- Rear panel of an electrical cabinet, 1,600 x 420 mm outside. It closes the cabinet and carries the switchgear, which is wired on it at the bench before the panel is fitted.
- Datum: the panel's centre, seen from the cabinet's front.
- It lies on 22 mm flanges round the cabinet, with M5 threads at x = ±150, ±450 and ±750, y = ±196.5 mm, and at x = ±786.5, y = 0.
- A mounting plate of 1,420 x 346 mm stands 18.5 mm in front, centred at y = -11.8 mm. Its six spacers are at x = 0 and ±685 mm, 254 mm apart in height, and seat in 8.7 mm holes.
- Two M20 cable glands pass through: one for sensor cables at the left, away from the mains inlet on the right wall, and one for an earth wire near the earth bar at x = 558 mm.
- Plate and switchgear are taken as 25 kg: 25 x 9.81 / 6 = 41 N a spacer.
- Indoors, dry. 20 a year.

Because the switchgear is wired on this panel before it goes in, the panel has to come off whole. I make it a plain laser-cut sheet of 1.52 mm DC01, 1,600 x 420 mm, powder coated. It needs no folds: the cabinet's flanges support its edges, and the mounting plate on its spacers stiffens the middle.

- **Edge holes:** fourteen of 5.5 mm for the M5 screws. They are 300 mm apart along top and bottom, with one at each end.
- **Spacer holes:** six of 8.7 mm share the load at about 41 N each.
- **Gland holes:** two of 20.5 mm, 173.2 mm above centre. Only a band 27 mm high is free there, between the mounting plate's top edge and the roof's flange. The sensor hole is at x = -693 mm, far from the mains inlet. The earth hole is at x = 486 mm, 72 mm from the middle of the earth bar.

The part in CadQuery (millimetres):

```python
"""Cabinet back."""

import cadquery as cq

SIDES = (-1, 1)
SHEET = 1.52
CORNER_R = 4
TUBE = 50.8
CLEAR = {3: 3.1, 4: 4.5, 5: 5.5, 6: 6.6, 8: 9, 10: 11, 20: 20.5}
FRAME_Z = 110
DECK_Z = FRAME_Z + TUBE
CAB_W = 1600
CAB_H = 420
CAB_Z = DECK_Z + CAB_H / 2
BACK_SCREW_X, BACK_SCREW_EDGE = [300 * (k - 2.5) for k in range(6)], 13.5
BACK_SCREWS = [(x, s * (CAB_H / 2 - BACK_SCREW_EDGE)) for s in SIDES for x in BACK_SCREW_X] + [(s * (CAB_W / 2 - BACK_SCREW_EDGE), 0) for s in SIDES]
GLAND_Z = 544
SENSOR_GLAND_X = -693
EARTH_GLAND_X = 486
PANEL_Z = 359
STANDOFF_D = 8.7
STANDOFF_PITCH = (685, 254)

back = (
    cq.Workplane("XY")
    .box(CAB_W, CAB_H, SHEET, centered=(True, True, False))
    .edges("|Z")
    .fillet(CORNER_R)
    .faces(">Z")
    .workplane(origin=(0, 0, 0))
    .pushPoints(BACK_SCREWS)
    .hole(CLEAR[5])
    .center(0, PANEL_Z - CAB_Z)
    .rarray(*STANDOFF_PITCH, 3, 2)
    .hole(STANDOFF_D)
    .center(0, GLAND_Z - PANEL_Z)
    .pushPoints([(x, 0) for x in (SENSOR_GLAND_X, EARTH_GLAND_X)])
    .hole(CLEAR[20])
)

result = back
```
